The crawler's tail box is open to the rear. Close it, and carry its two sockets. Datum: the box's centre, seen from behind.

The box is 68 × 40.5 mm with R4 corners, and has M3 threads at (±30, ±15). Its cavity is 54 × 35.5 mm, widened to 63 over the middle 22 mm of its height.

The tether socket has a 26.2 mm square flange outside, four M3 screws on a 20.6 mm square and a 16 mm body; its plug's ring is 24 mm across. The lamp socket has an M10 × 0.75 body, a 13 mm flange outside and a nut inside, 12 mm across flats; its plug is 12.5 mm thick. Both plugs are turned with gloved fingers.

When the crawler sticks, it is dragged out with 100 N on the tether. Dust and drips. One for each of 100 crawlers a year.

A flat plate with the box's outline is enough, lasered from 6061-T6. Only the tether socket's four threads need more work. The plate is bedded on the box in neutral-curing silicone sealant, which keeps dust and drips out of the joint.

The sockets sit side by side, the tether 7 mm left of the centre and the lamp 18.5 mm right. That leaves 7 mm between the plugs' rings, and keeps the lamp socket's nut inside the cavity. A gloved finger doesn't fit between the rings, so they are gripped from above and below, where they are free.

Thickness is 3 mm, which gives the socket's M3 screws six turns; each takes 25 N. As a beam between its outer screws, the plate has to bear 100 × 23 × 37 / 60 = 1420 N mm at the tether. Beside the 16.4 mm hole 24 mm of height remain, or 36 mm³, so the stress is about 40 MPa. That is far below yield.

The lamp socket's hole is 10.2 mm, and the four corner holes are 3.4.

CAD program (build123d, mm):

```python
"""Rear plate."""

from build123d import *

CLEAR = {2: 2.4, 3: 3.4, 4: 4.5}  # clearance holes
TYRE_D = 85
AXLE_Z = TYRE_D / 2
SHAFT_OFFSET = 7
NOSE_R = 20
HULL_Z = AXLE_Z - SHAFT_OFFSET
DECK_T = 6
DECK_Z = HULL_Z + NOSE_R
DECK_TOP = DECK_Z + DECK_T
TAIL_W = 68
TAIL_BOTTOM = 32
TAIL_LEDGE_H = 11
TAIL_R = 4
TAIL_TOP = DECK_TOP + TAIL_LEDGE_H
TAIL_H, TAIL_Z = TAIL_TOP - TAIL_BOTTOM, (TAIL_TOP + TAIL_BOTTOM) / 2
PLATE_T = 3
PLATE_SCREW_W = 60
PLATE_SCREW_H = 30
TETHER_X, LAMP_SOCKET_X, SOCKET_Z = 7, -18.5, 52
TETHER_HOLES = 20.6
TETHER_HOLE_D = 16.4
LAMP_SOCKET_HOLE_D = 10.2
TETHER_AT, LAMP_SOCKET_AT = (-TETHER_X, SOCKET_Z - TAIL_Z), (-LAMP_SOCKET_X, SOCKET_Z - TAIL_Z)


def square(side):
    return [(x * side / 2, y * side / 2) for x, y in ((1, 1), (-1, 1), (-1, -1), (1, -1))]


with BuildPart() as plate:
    with BuildSketch():
        RectangleRounded(TAIL_W, TAIL_H, TAIL_R)
        with GridLocations(PLATE_SCREW_W, PLATE_SCREW_H, 2, 2):
            Circle(CLEAR[3] / 2, mode=Mode.SUBTRACT)
        with Locations(LAMP_SOCKET_AT):
            Circle(LAMP_SOCKET_HOLE_D / 2, mode=Mode.SUBTRACT)
        with Locations(TETHER_AT):
            Circle(TETHER_HOLE_D / 2, mode=Mode.SUBTRACT)
            with Locations(*square(TETHER_HOLES)):
                Circle(3 / 2, mode=Mode.SUBTRACT)
    extrude(amount=PLATE_T)

result = plate.part
```
